To spot stairs, the robot has two small range sensors that look down at the floor ahead. Please design the mount for one; the same part serves left and right, 4,000 a year.

It fixes to the flat underside of a plastic ring, 357 mm above the floor. Zero is a point on that underside. Two M4 inserts sit 16 mm behind it, 9 mm either side. An opening in the ring, 36 mm wide, runs from 4 mm behind zero to 36 mm ahead. There is 31 mm of height above the underside, and 30 mm of open slot below.

The sensor is 32 × 12 × 10 mm and weighs 8 g, with two M3 threads in its back, 22 mm apart. Its back's centre belongs about 9 mm ahead of zero and 12 mm above it. The beam must point forward, 35 degrees below level. Expect dust, and splashes from mopping.

The angle is what matters here: the beam starts about 363 mm up, and at 35 degrees it meets the floor 363 / tan 35° = 518 mm ahead. A single bend sets that angle.

The part is a strip of 1.5 mm DC01, 32 mm wide like the sensor, laser cut, bent through 55 degrees and zinc plated. With 8 g to carry, stiffness against handling counts for more than strength.

A 24 mm foot lies against the ring's underside, with two 4.5 mm holes for the inserts. The 22 mm tab rises through the opening, so the sensor sits up inside the ring and the slot below stays open. Two 3.4 mm holes, 16 mm along the tab from the bend, put the sensor's back where it is wanted.

The strip is symmetrical, so one part fits both sides. The screws go in from below, where they can be reached with the ring in place.

CAD program (build123d, mm):

```python
"""Drop bracket. Screwed under the plastic ring; its tab aims a drop sensor out through the open slot below."""

from build123d import *

SIDES = (-1, 1)
CLEAR = {3: 3.4, 4: 4.5, 5: 5.5, 6: 6.6, 8: 9}
DROP_SENSOR, DROP_PITCH, DROP_BRACKET_T, DROP_FOOT, DROP_TAB = (32, 12, 10), 22, 1.5, 24, 22
DROP_TILT = 35


def both(*points):
    """Each point on the left, then on the right."""
    return [(s * p[0], *p[1:]) for s in SIDES for p in points]


DROP_HOLES = both((9, 16))


def looking_down(point, tilt):
    """The plane through a point that faces the front, tipped down."""
    return Plane(point, (1, 0, 0), Vector(0, -1, 0).rotate(Axis.X, tilt))


def outline(points, radius=0.0, grow=0.0):
    """A polygon, grown all round, with rounded corners."""
    points = list(points)
    if sum(a[0] * b[1] - a[1] * b[0] for a, b in zip(points, points[1:] + points[:1])) < 0:
        points.reverse()
    corners = [Vector(p) for p in points]
    outs = [Vector(b.Y - a.Y, a.X - b.X).normalized() for a, b in zip(corners, corners[1:] + corners[:1])]
    with BuildSketch() as sketch:
        Polygon(*[p + (a + b) * (grow / (1 + a.dot(b))) for p, a, b in zip(corners, outs[-1:] + outs, outs)], align=None)
        if radius:
            fillet(sketch.vertices(), radius)
    return sketch.sketch


def discs(d, points=((0, 0),)):
    with BuildSketch() as sketch, Locations(*points):
        Circle(d / 2)
    return sketch.sketch


def pierce(plane, depth, *patterns):
    """Holes in the part being built; each pattern is (diameter, points)."""
    for d, points in patterns:
        extrude(plane * discs(d, points), depth, mode=Mode.SUBTRACT)


def folded(path, t):
    """The section of a sheet that lies to the left of the path, bent at an inner radius of one thickness."""
    path = [Vector(p) for p in path]
    ways = [(b - a).normalized() for a, b in zip(path, path[1:])]
    lefts = [Vector(-w.Y, w.X) for w in ways]
    other = [p + (a + b) * (t / (1 + a.dot(b))) for p, a, b in zip(path, lefts[:1] + lefts, lefts + lefts[-1:])]
    with BuildSketch() as sketch:
        add(outline([(p.X, p.Y) for p in path + other[::-1]]))
        for near, far, a, b in zip(path[1:], other[1:], ways, ways[1:]):
            for corner, radius in zip((near, far), (2 * t, t) if a.cross(b).Z > 0 else (t, 2 * t)):
                fillet(sketch.vertices().sort_by_distance(corner)[0], radius)
    return sketch.sketch


DROP_KNEE = looking_down((0, 0, -DROP_BRACKET_T), DROP_TILT)
DROP_SEAT = looking_down(DROP_KNEE.from_local_coords((0, DROP_TAB - DROP_SENSOR[1] / 2)), DROP_TILT)

tip, t = DROP_KNEE.from_local_coords((0, DROP_TAB)), DROP_BRACKET_T
with BuildPart() as part:
    extrude(Plane.YZ * folded([(tip.Y, tip.Z), (0, -t), (DROP_FOOT, -t)], t), DROP_SENSOR[0] / 2, both=True)
    pierce(Plane.XY, -t, (CLEAR[4], DROP_HOLES))
    pierce(DROP_SEAT, -t, (CLEAR[3], both((DROP_PITCH / 2, 0))))

result = part.part
```
